Design the hollow shaft of a robot joint's motor, 3.5 N m at peak and up to 3,800 rpm. From its front end, z = 0, it carries:

- a gear cam, z = 4.5 to 14.5, bore Ø32 with two flats 30 apart; it pulls rearward with up to 164 N
- a lip seal on Ø35, z = 21.5 to 25.5
- ball bearings 35×47×7 at z = 27.5 and 73.5
- a rotor, bore Ø40, z = 44.5 to 69.5, fitted from the rear
- a brake disc, z = 85 to 97.5, bore like the cam's, which must float along the shaft
- an encoder ring, bore Ø29, z = 100.5 to 104.5

A Ø20 tube stands inside, nearly still. Grease must not creep along it from the front; a 20×26×4 seal is to sit in the shaft's nose. Nothing may reach past z = 105. 1,500 a year.

Torque hardly loads a tube this wide: 3,500 × 15 / 46,950 = 1.1 MPa at the flats. The seal decides the material, because its lip rubs at π × 0.035 × 63 = 7 m/s. I use quenched and tempered 42CrMo4, turned, with that track induction hardened and the journals ground.

Diameters fall from the middle to both ends, so every piece slides on from its own side. The rotor's seat is Ø39.9, for adhesive, with a small collar as its stop. Both journals are Ø35 m5. If the seal's track had that size too, the front bearing, 0.012 mm tight, would be pressed across it and could score it, and grease would leak past the lip. So z = 14.5 to 26.5 is ground to Ø34.96 ± 0.01, which the bearing passes freely. The cam's pull comes against a step behind it; a circlip groove holds its other side. From there the front bearing's tight fit must carry the 164 N, since the bearing's own step lies behind it.

Two milled flats drive the cam, and two more let the brake disc float. The bore is Ø24, 2 mm clear of the tube, and widens to Ø26 at the nose for the seal.

CAD program (build123d, mm):

```python
"""Large motor shaft. Its front end lies at z = -62.5 here: add 62.5 for the brief's z."""

from functools import cache
from build123d import *

SHOULDER_HEIGHT = 122
UPPER_ARM = 425  # J2 to J3
POSE = (0, -20, 90, 70, 90, 10)  # J1 to J6, from the upright arm
SLIP = 0.02  # off the radius of a pilot that slides in by hand
BOND = 0.05  # glue line
FIT = 0.005  # off the radius of a finish-turned register that centres gear, motor or encoder; its screws draw it in
TIGHT = 0.006  # on the radius of a ground journal: m5


class LARGE:
    """J1 to J3: size 25 strain-wave gear, 80 mm motor."""

    name = "Large"
    r, wall = 58, 4
    out, face, port = -66, -67.5, 77  # the housing's end, the next link's end, the port's end
    band, band_wall = 11, 1.5
    rim, slant, rim_proud = 45, 20, 1.8
    blend = (36, 65)  # where the port's blend meets the barrel: at the sides, in the crotch
    cap_wall = 2.5
    # The cap's rings from the rim to the crown: x and z on the far side, x and z on the port's side, half width
    cap_rings = ((-56.2, 69, 55.7, 79.5, 55.9), (-55, 80.5, 54.8, 82.2, 54.9), (-43, 85.8, 52, 83.3, 50), (-27, 92.5, 24, 92.5, 27), (-6, 92.5, -6, 92.5, 0))
    pillar_r, pillar_angle = 49.2, 90
    # Connections
    spigot_r, spigot, spigot_bore_r = 51, 10.5, 43
    screws, screw, radial_screw, pin, screw_line = 12, 4, 12, 10, -5.4
    # Reducer and output bearing
    gear_r, gear_bolt_r, gear_screw, seat_r, seat = 55, 51, 35, 47, (-23, -11)
    spline_r, spline_bolt_r, spline_screws, spline_screw, spline = 42.5, 38.5, 16, 30, (-64, -50)
    race_r, outer_ring, inner_ring = 44, (-48.5, -32), (-50, -34)
    flex_r, flex_wall, teeth, flex_rim = 30.6, 0.6, (-58, -48), (-32, -28.7)
    collar_r, web, web_r = 53.4, -70, 43
    cord = 1.5
    # Motor and its shaft
    carrier_r, carrier_end, carrier_pilot, hub_r, hub_end = 46, 16, 1.7, 27, -41
    stator_r, stack, winding, rotor_r, rotor_bore_r = 40, (-18, 7), 5, 24.5, 20
    bearing, front_bearing, rear_bearing, washer = (35, 47, 7), -35, 11, (42, 0.5)
    snap_ring = (48.2, 1.5, 2.3)  # SB 47: groove, thickness, width
    seal, tube_seal = (35, 42, 4), (20, 26, 4)
    drive_r, flats, clip, nose, tail_r, shaft_bore_r = 16, 30, (30.3, 1.5, 3.6, 5.2), -62.5, 14.5, 12
    tube_r, tube_bore_r, tube_bearing = 10, 8.5, (20, 27, 4)
    # Brake, encoders and board
    plate_top, plate_screw, leg_screw = 21, (3, 12), (3, 30)
    brake_r, brake_top, brake_bolt_r, brake_screw = 34, 37, 30, (3, 20)
    shaft_end, ring_top, ring_r, reader = 42, 44.8, (18, 26), (13.5, 29, 14)
    deck, deck_r, leg, leg_fillet = 48.5, 32, 22, 10.5
    board_r, notch = 53, (39.5, 26)
    lead_r, motor_lead, by_port = 37.5, 3.5, (50, 7)
    motor_plug, motor_holes = (13, 5.4, 20), (3.5, 1.9)
    # Output at the joint, N m, as the gear bears; the motor gives the lasting torque through a gear of 66 % efficiency
    rated, peak = 140, 204


UPPER_LENGTH = UPPER_ARM - 2 * LARGE.port
FLIP = Rot(180, 0, 0)


def profile(*corners):
    """A half section through corners (r, z), or (r, z, chamfer)."""
    points = []
    for k, (r, z, *edge) in enumerate(corners):
        here = Vector(r, 0, z)
        sides = [Vector(c[0], 0, c[1]) for c in (corners[k - 1], corners[(k + 1) % len(corners)])]
        points += [here + (side - here).normalized() * edge[0] for side in sides] if edge else [here]
    return Face(Wire.make_polygon(points))


def ring(inner_r, outer_r, z0, z1):
    return profile((inner_r, z0), (outer_r, z0), (outer_r, z1), (inner_r, z1))


def port_place(s):
    return Pos(s.port, 0, 0) * Rot(0, 90, 0)


UPPER_FAR_END = Pos(0, 0, UPPER_LENGTH) * FLIP


def front_bearing_back(s):
    return s.front_bearing + s.bearing[2]


def flats_spans(s):
    """Where the shaft has two flats: under the wave generator, and under the brake's disc, which floats on them."""
    return (s.nose, s.teeth[1]), (s.plate_top, s.brake_top + 1)


@cache
def make_motor_shaft(s):
    journal, seat, seal = s.bearing[0] / 2 + TIGHT, s.rotor_bore_r - BOND, s.tube_seal[1] / 2
    (_, cam), (brake, tail) = flats_spans(s)
    shoulder, collar = front_bearing_back(s), s.stack[0]
    # The front bearing slides freely over the seal's track, and grips 1 mm behind its end
    track, track_end = s.seal[0] / 2 - SLIP, s.front_bearing - 1
    with BuildPart() as shaft:
        revolve(profile((seal, s.nose, 0.3), (s.drive_r - FIT, s.nose, 0.3), (s.drive_r - FIT, cam), (track, cam, 0.2), (track, track_end), (journal, track_end), (journal, shoulder), (seat, shoulder), (seat, collar - 2), (seat + 1.5, collar - 2),
                        (seat + 1.5, collar), (seat, collar), (seat, s.rear_bearing, 0.3), (journal, s.rear_bearing), (journal, brake, 0.3), (s.drive_r - SLIP, brake), (s.drive_r - SLIP, tail),
                        (s.tail_r - SLIP, tail), (s.tail_r - SLIP, s.shaft_end, 0.3), (s.shaft_bore_r, s.shaft_end), (s.shaft_bore_r, s.nose + s.tube_seal[2]), (seal, s.nose + s.tube_seal[2])), Axis.Z)
        revolve(ring(s.clip[0] / 2, s.drive_r, s.teeth[0] - s.clip[1] - 0.1, s.teeth[0]), Axis.Z, mode=Mode.SUBTRACT)
        for start, end in flats_spans(s):
            with BuildSketch(Plane.XY.offset(start)):
                with GridLocations(0, s.flats - 2 * SLIP + 4, 1, 2):
                    Rectangle(2 * s.drive_r, 4)
            extrude(amount=end - start, mode=Mode.SUBTRACT)
    return shaft.part


def upright(k):
    """At J2 to J5 the arm stands upright half a turn from where the pieces are drawn."""
    return Rot(0, 0, 180 if 2 <= k <= 5 else 0)


def turned(place, k):
    """Turned by the angle of joint k."""
    return place * upright(k) * Rot(0, 0, POSE[k - 1])


def on_socket(s, socket):
    return socket * Pos(0, 0, -s.face)


def by_port(s, spigot):
    return spigot * port_place(s).inverse()


OUT1 = Pos(0, 0, SHOULDER_HEIGHT)
J1 = turned(OUT1, 1)
OUT2 = on_socket(LARGE, J1 * port_place(LARGE))
J2 = turned(OUT2, 2)
UPPER = J2 * port_place(LARGE)
J3 = by_port(LARGE, UPPER * UPPER_FAR_END)
OUT3 = turned(J3, 3)
LARGE.housings, LARGE.outputs = (J1, J2, J3), (OUT1, OUT2, OUT3)
LARGE.sockets = [out * Pos(0, 0, LARGE.face) for out in LARGE.outputs] + [J2 * port_place(LARGE), J3 * port_place(LARGE)]
L = LARGE

result = make_motor_shaft(L)
```
